A sewer robot's camera looks out through a round sapphire window, 32 mm across, that lies flush in the front of a 40 x 36 mm housing with 4 mm corner radii. This part keeps the window pressed on its O-ring against 0.5 bar of air from inside, while grit and spray hit it from outside. The housing has M3 threads 16 mm either side of the window's centre and 14 above and below. The lens and a ring of lamps 25 mm across must stay uncovered. 40 are wanted yearly.

The air pushes the window out with 0.05 MPa × 804 mm² = 40 N, so strength hardly matters. Stiffness does, because the O-ring has to stay evenly squeezed. A flat frame of 304 stainless, 3 mm thick, gives that and stands the grit without a coat.

The opening is 27 mm. It clears the lamps by 1 mm all round and overlaps the glass by 2.5 mm. The outline follows the housing, so no ledge gathers dirt. Four 3.4 mm holes sit at the corners, with 6 mm of metal between them and the opening. The piece is flat on both faces, so it is milled in one clamping and passivated.

CAD program (build123d, mm):

```python
"""Camera bezel."""

from functools import cache
from build123d import *

CLEAR = {3: 3.4, 4: 4.5, 5: 5.5, 6: 6.6, 8: 9, 12: 13}
CAMERA_W = 40
CAMERA_H = 36
BEZEL_T = 3
BEZEL_SCREWS = [(e * 16, s * 14) for e in (-1, 1) for s in (-1, 1)]


def up(z):
    return Pos(0, 0, z)


def on_top(points, z):
    return [Pos(x, y, z) for x, y in points]


def section_of(*points):
    """Half section of a round piece, from (diameter, z) pairs."""
    with BuildSketch(Plane.XZ) as half:
        with BuildLine():
            Polyline(*[(d / 2, z) for d, z in points], close=True)
        make_face()
    return half.sketch


def outline(points, r):
    """A polygon with rounded corners; r is one radius, or one for each corner."""
    with BuildSketch() as flat:
        with BuildLine():
            Polyline(*points, close=True)
        make_face()
        for point, radius in zip(points, r if isinstance(r, tuple) else [r] * len(points)):
            if radius:
                fillet(flat.vertices().sort_by_distance((*point, 0))[0], radius)
    return flat.sketch


def oblong(x0, x1, y0, y1, r):
    return outline([(x0, y0), (x1, y0), (x1, y1), (x0, y1)], r)


@cache
def round_piece(*points):
    with BuildPart() as piece:
        revolve(section_of(*points), Axis.Z)
    return piece.part


def cut_round(places, *points):
    tool = round_piece(*points)
    with Locations(*places):
        add(tool, mode=Mode.SUBTRACT)


def drilled(places, d, depth, above=0):
    cut_round(places, (0, above), (d, above), (d, -depth), (0, -depth))


def pad(place, shape, height):
    extrude(place * shape, height, dir=Plane(place).z_dir)


with BuildPart() as bezel:
    pad(up(0), oblong(-CAMERA_W / 2, CAMERA_W / 2, -CAMERA_H / 2, CAMERA_H / 2, 4), BEZEL_T)
    drilled([up(BEZEL_T)], 27, BEZEL_T)
    drilled(on_top(BEZEL_SCREWS, BEZEL_T), CLEAR[3], BEZEL_T)

result = bezel.part
```
